We need the earthed partition between the breaker room and the busbar and cable rooms of a 12 kV indoor panel, 500 a year. Datum: panel middle, frame front, floor. Its front face is at y 700.

Six insulating contact boxes sit on its rear at x −210, 0, 210 and z 1120, 1395. Each has a 136 mm spigot and four M8 at ±60, and each carries 630 A. The truck pushes on all six with 600 N.

Side-wall flanges meet the front face with M8 at x ±380, z 860, 1350, 1850; the walls' inside faces are at x ±397.7. Their top flanges reach in to x ±360. A shelf meets the front at z 778 (M8 at x 0, ±250), and a floor meets the rear at z 1280 (x ±105, ±345). Shutter-rod brackets bolt on in front at x ±295, z 902, 1210, 1305, 1613. The roof lies on top at z 1900, with M8 at x 0, ±290, y 718.

One flat sheet can do all of this, so I laser-cut it from 3.04 mm galvanised steel and bend only the top edge. That 40 mm flange carries the roof and its bolts. It stops at x ±358, 2 mm short of the walls' top flanges.

The box holes are Ø138, 1 mm clear all round the spigots. Six separate holes would each put a closed steel ring round one phase and heat up. A 4 mm slit therefore joins the three holes of each row, so the steel encloses all three phases together and their currents cancel.

Nobody can hold a nut behind the bolts of walls, brackets and roof, so those holes are Ø10.5 for M8 clinch nuts. Boxes, shelf and floor bring their own threads and get plain Ø9 holes. The sheet ends 3 mm short of each wall so that it slides in.

CAD program (FreeCAD, mm):

```python
"""Contact wall."""

import FreeCAD as App
import Part
from FreeCAD import Vector
import math


def grid(us, vs):
    return [(u, v) for u in us for v in vs]


def both(half, middle=0):
    return (middle - half, middle + half)


def around(centres, offsets):
    return [(u + du, v + dv) for u, v in centres for du, dv in offsets]


SHEET = 2.28
PLATE = 3.04
CLEAR = {3: 3.4, 4: 4.5, 5: 5.5, 6: 6.6, 8: 9, 10: 11, 12: 13.5}
CLINCH_HOLE = {4: 5.4, 5: 6.4, 8: 10.5, 10: 14}
HALF = 400
ROOF_Z = 1900
FLANGE = 40
DEEP_FLANGE = 45
FLANGE_BOLT_X = 380
WALL_IN = HALF - SHEET
SHELF_Z = 802
CONTACT_WALL_Y = 700
BUS_FLOOR_Z = 1258
CONTACT_WALL_BOLT_Z = (860, 1350, 1850)
SHELF_REAR_BOLTS = grid((-250, 0, 250), [SHELF_Z - 24])
BUS_FLOOR_FRONT_BOLTS = grid((-345, -105, 105, 345), [BUS_FLOOR_Z + 22])
FLAPS = {"Breaker flap": (440, 733), "Busbar flap": (737, 1261), "Cable flap": (1265, 1446)}
FLAP_STEEL_BOLTS = {name: grid((-290, 0, 290), [rear - 15]) for name, (front, rear) in FLAPS.items()}
POLE_PITCH = 210
ARM_PITCH = 275
PHASE_X = (-POLE_PITCH, 0, POLE_PITCH)
LOWER_Z = 1120
UPPER_Z = LOWER_Z + ARM_PITCH
ARM_Z = (LOWER_Z, UPPER_Z)
CONTACTS = grid(PHASE_X, ARM_Z)
BOX_SPIGOT_D = 136
BOX_BOLTS = grid(both(60), both(60))
SHUTTER_HEIGHT = 140
ROD_X = 295
SHUTTER_Z = dict(zip(("lower", "upper"), ARM_Z))
SHUTTER_STROKE = dict(zip(SHUTTER_Z, both(128)))
BUSH_COLLAR = 2
SHUTTER_REACH = SHUTTER_HEIGHT / 2 + BUSH_COLLAR
ROD_BRACKETS = [(LOWER_Z + SHUTTER_STROKE["lower"] - SHUTTER_REACH, -1), (LOWER_Z + SHUTTER_REACH, 1),
                (UPPER_Z - SHUTTER_REACH, -1), (UPPER_Z + SHUTTER_STROKE["upper"] + SHUTTER_REACH, 1)]  # stop face, way of the foot
ROD_BRACKET_FOOT = 18
ROD_BRACKET_BOLTS = grid(both(ROD_X), [z + way * ROD_BRACKET_FOOT for z, way in ROD_BRACKETS])

DEPTH = 2 * (PLATE + 1)
ON_WALL = App.Placement(Vector(0, CONTACT_WALL_Y, 0), App.Rotation(Vector(1, 0, 0), 90))
ON_ROOF = App.Placement(Vector(0, 0, ROOF_Z), App.Rotation())


def pierce(shape, place, d, spots):
    """Holes through the sheet that has a face at this place."""
    drills = [Part.makeCylinder(d / 2, DEPTH, Vector(u, v, -DEPTH / 2)) for u, v in spots]
    return shape.cut([drill.transformed(place.toMatrix()) for drill in drills])


def flange(half_width, leg, t):
    """A square flange along the top of the wall, with its bend; leg: its outside length."""
    x, y, z = -half_width, CONTACT_WALL_Y, ROOF_Z
    bend_y, bend_z = y + 2 * t, z - 2 * t
    diagonal = math.sqrt(0.5)

    def crown(radius):
        return Vector(x, bend_y - radius * diagonal, bend_z + radius * diagonal)

    outer = [Vector(x, y, bend_z), Vector(x, bend_y, z)]
    inner = [Vector(x, bend_y, z - t), Vector(x, y + t, bend_z)]
    tip = [Vector(x, y + leg, z), Vector(x, y + leg, z - t)]
    profile = Part.Wire([
        Part.Arc(outer[0], crown(2 * t), outer[1]).toShape(),
        Part.LineSegment(outer[1], tip[0]).toShape(),
        Part.LineSegment(tip[0], tip[1]).toShape(),
        Part.LineSegment(tip[1], inner[0]).toShape(),
        Part.Arc(inner[0], crown(t), inner[1]).toShape(),
        Part.LineSegment(inner[1], outer[0]).toShape(),
    ])
    return Part.Face(profile).extrude(Vector(2 * half_width, 0, 0))


half_width = WALL_IN - 3
bottom = SHELF_Z - DEEP_FLANGE
part = Part.makeBox(2 * half_width, PLATE, ROOF_Z - 2 * PLATE - bottom,
                    Vector(-half_width, CONTACT_WALL_Y, bottom))
part = part.fuse(flange(HALF - FLANGE - 2, FLANGE, PLATE)).removeSplitter()
part = pierce(part, ON_WALL, BOX_SPIGOT_D + 2, CONTACTS)
part = part.cut([Part.makeBox(2 * POLE_PITCH, DEPTH, 4, Vector(-POLE_PITCH, CONTACT_WALL_Y - DEPTH / 2, z - 2))
                 for z in ARM_Z])  # slits against eddy currents
part = pierce(part, ON_WALL, CLEAR[8], around(CONTACTS, BOX_BOLTS) + SHELF_REAR_BOLTS + BUS_FLOOR_FRONT_BOLTS)
part = pierce(part, ON_WALL, CLINCH_HOLE[8], grid(both(FLANGE_BOLT_X), CONTACT_WALL_BOLT_Z) + ROD_BRACKET_BOLTS)
part = pierce(part, ON_ROOF, CLINCH_HOLE[8], FLAP_STEEL_BOLTS["Breaker flap"])

result = part
Part.show(result)
```
